- A robot's fork-shaped blade carries bare 300 mm silicon wafers of 128 g. Two suction pads, one on each prong, hold the wafer from below while the arm moves.
- Datum: the blade's top face, on the axis of the pad's hole.
- The hole is 6 mm in diameter. The blade is 2.5 mm thick, but a vacuum channel in its underside leaves only 1.6 mm at the hole. The channel must stay free.
- The prong is 20 mm wide, with the hole on its centre line.
- The wafer's underside must lie 0.8 mm above the datum, level with two edge rests. Blade and pad together may be at most 3.5 mm thick, to pass under stored wafers.
- Vacuum: 80 kPa below atmosphere.
- The pad must not scratch the wafer, leave metal on it or let it hold a charge.
- Cleanroom, 20 to 25 °C. Needed: 40 a year.

Only 0.8 mm is available above the blade, so the pad is a thin, rigid disc with a short stem. It is turned from static-dissipative PEEK rod, which is softer than silicon, brings no metal to the wafer and lets charge flow off into the blade, if the hole is masked from the blade's anodising. Forty a year would not pay for a mould.

The disc is 13 mm in diameter, which leaves 3.5 mm of prong on each side. Its rim stands 0.8 mm high and is the only part that touches the wafer. Inside it, a recess 10.8 mm wide and 0.3 mm deep spreads the vacuum from a 2 mm hole.

Each pad pulls with π/4 × 10.8² × 0.08 = 7.3 N. Two give 14.6 N, more than eleven times the wafer's weight of 1.26 N.

The stem is 6.06 mm in diameter and presses into the 6 mm hole, helped by a small chamfer. It is 1.6 mm long, so it ends level with the channel's roof and does not block the flow. The vacuum under the stem also draws the pad down onto the blade.

The model, in CadQuery:

```python
"""Vacuum pad."""

import cadquery as cq

PRESS = 0.03
PAD_PROUD = 0.8


def turned(profile):
    """An (r, z) profile revolved about z."""
    return cq.Workplane("XZ").polyline(profile).close().revolve(360, (0, 0, 0), (0, 1, 0))


result = turned([(1, -1.6), (2.8, -1.6), (3 + PRESS, -1.3), (3 + PRESS, 0), (6.5, 0), (6.5, PAD_PROUD), (5.4, PAD_PROUD), (5.4, 0.5), (1, 0.5)])
```
